You're designing the slide that carries an open wrist ring on the end of a forearm strut. Datum: the ring's centre, y toward the hand, radii from the forearm's axis.

The ring has an outward-facing channel: floor at radius 36.4, flanges 27 mm apart, and lips over it with undersides at radius 39.3 and 22.6 mm between them. The ring's outside is at radius 41.5. It is made in two halves, bonded together round the slide. The channel is open over 266°, and the ring must turn at least 130° by hand, then be locked by a screw against the channel floor.

The strut is a downward-open channel, its roof 46.5 mm above the axis, 18.6 mm wide there, with 0.8 mm corner radii inside, 2° draft and a 2 mm wall. It ends at y = −11.5. Its 3.4 mm holes lie at y = −43.5 to −15.5 in 7 mm steps, for two M3 × 6 screws 14 mm apart. The ring must also set outward by at least 15 mm.

Load is 33 N sideways at the ring, or 24 N sideways on the hand support that the ring carries, at about y = 77. Sweat, home use. 3,000 a year.

The curved band and the straight tongue come out of one mould in PA6-GF30, which is stiff and slides well enough for a joint moved only when setting it.

The band spans 114°, leaving the ring 266 − 114 = 152° of turn. Its foot is 26.4 mm wide and 2.2 mm thick, and runs under the ring's lips, 0.3 mm clear of them and of each flange, and 0.4 mm off the floor. Above the lips the band is 22 mm wide and reaches radius 47, hollowed to 2.4 mm walls. A boss inside it takes a threaded insert for the lock screw.

The tongue is 18 × 4.5 mm with draft to match the strut, about 0.46 mm clear on each side. Both long top edges have a 0.8 mm chamfer. Sharp edges would foul the strut's 0.8 mm corner radii by 0.06 mm even with the tongue centred, and it couldn't lie flat on the roof; the chamfers clear them even when it lies against a wall. Four holes for M3 inserts at 7 mm pitch let two screws 14 mm apart hold it at every step over 21 mm. Fully out, the hand's 24 N bends the tongue with 24 × 106.5 = 2,560 N mm at the insert hole just outside the strut. Even if all of it acted flatwise, the 14 × 4.5 mm left there, less the chamfers, would see 56 MPa, about half the strength of moist PA6-GF30.

There is no foot under the tongue. A foot there would leave an undercut gap between the two that a straight-opening mould could not form.

The part in FreeCAD (millimetres):

```python
"""Wrist guide."""

import math
import FreeCAD as App
import Part
from FreeCAD import Vector

STRUT_WALL = 2
STRUT_HIGH = 48.5
HOLE_FIRST = 196
HOLE_PITCH = 7
HOLE_COUNT = 5
TONGUE_HOLES = [HOLE_FIRST - HOLE_PITCH * k for k in range(2, HOLE_COUNT + 1)]
TONGUE_W, TONGUE_T, TONGUE_END = 18, 4.5, 156.5
TONGUE_CHAMFER = 0.8  # clears the corner radii inside the strut
RING_Y = 211.5
RING_W = 31
RING_BORE = 34
RING_WALL = 2.4
RING_FLANGE = 2
RING_PLAY = 0.3
BAND_R, BAND_W, BAND_WALL, BAND_HALF, FOOT_T, LOCK_Y = 47, 22, 2.4, 57, 2.2, 3.5
FOOT_R = RING_BORE + RING_WALL + RING_PLAY + 0.1


def rectangle(width, y0, y1, z):
    """A rectangular wire at height z, centred on x = 0."""
    x = width / 2
    return Part.makePolygon([Vector(-x, y0, z), Vector(x, y0, z), Vector(x, y1, z), Vector(-x, y1, z), Vector(-x, y0, z)])


def peg(x, y, d, z0, z1, draft=0.6):
    """A round boss or core pin, d across at z1 and widening back to z0."""
    length = abs(z1 - z0)
    return Part.makeCone(d / 2 + length * math.tan(math.radians(draft)), d / 2, length, Vector(x, y, z0), Vector(0, 0, z1 - z0))


def swept(section, half):
    """A section (outward, along) turned about y through half to each side of +z."""
    points = [Vector(0, y, r) for r, y in section]
    face = Part.Face(Part.makePolygon(points + points[:1]))
    return face.rotated(Vector(0, 0, 0), Vector(0, 1, 0), -half).revolve(Vector(0, 0, 0), Vector(0, 1, 0), 2 * half)


BAND_CHANNEL = [(FOOT_R, BAND_WALL - BAND_W / 2), (BAND_R - BAND_WALL, BAND_WALL - BAND_W / 2 + 0.4), (BAND_R - BAND_WALL, BAND_W / 2 - BAND_WALL - 0.4), (FOOT_R, BAND_W / 2 - BAND_WALL)]
TONGUE_TOP = STRUT_HIGH - STRUT_WALL
TONGUE_LOW = TONGUE_TOP - TONGUE_T

foot, half = RING_W / 2 - RING_FLANGE - RING_PLAY, BAND_W / 2
side = [(FOOT_R, foot), (FOOT_R + FOOT_T, foot - 0.2), (FOOT_R + FOOT_T, half), (BAND_R - 0.6, half - 0.4), (BAND_R, half - 1)]

# the wedge narrows along its y, which is then turned up to z
inset = TONGUE_T * math.tan(math.radians(2))
near, far = half - 1.5, RING_Y - TONGUE_END
tongue = Part.makeWedge(
    -TONGUE_W / 2, TONGUE_LOW, near, near + inset, -TONGUE_W / 2 + inset,
    TONGUE_W / 2, TONGUE_TOP, far, far - inset, TONGUE_W / 2 - inset,
).rotated(Vector(0, 0, 0), Vector(1, 0, 0), 90)
long_edges = [e for e in tongue.Edges if e.CenterOfMass.z > TONGUE_TOP - 0.1 and abs(e.CenterOfMass.x) > 1]
tongue = tongue.makeChamfer(TONGUE_CHAMFER, long_edges)  # both long top edges

guide = swept([*side, *[(r, -y) for r, y in side[::-1]], *BAND_CHANNEL], BAND_HALF)
guide = guide.cut(Part.makeBox(TONGUE_W + 1, 5, FOOT_R + FOOT_T + 0.5, Vector(-(TONGUE_W + 1) / 2, -half - 5, 0)))  # no foot under the tongue

# root of the tongue
inset = (TONGUE_LOW - FOOT_R - 1) * math.tan(math.radians(0.8))
root = Part.makeLoft([
    rectangle(TONGUE_W - 2 * inset, -half - 0.05 + inset, -half + 1.05 - inset, FOOT_R + 1),
    rectangle(TONGUE_W, -half - 0.05, -half + 1.05, TONGUE_LOW),
], True, True)

boss = peg(0, LOCK_Y, 7, BAND_R - 1, FOOT_R, 1)  # boss of the lock screw
guide = guide.fuse(tongue).removeSplitter()
guide = guide.fuse(root).removeSplitter()
guide = guide.fuse(boss).removeSplitter()

for y in TONGUE_HOLES:
    guide = guide.cut(peg(0, y - RING_Y, 4, TONGUE_LOW, TONGUE_TOP, 0.1))  # for M3 inserts
guide = guide.cut(peg(0, LOCK_Y, 4, FOOT_R, FOOT_R + 4.2, 0.1))
guide = guide.cut(peg(0, LOCK_Y, 3.5, BAND_R + 1, FOOT_R + 4.2))

result = guide.removeSplitter()
Part.show(result)
```
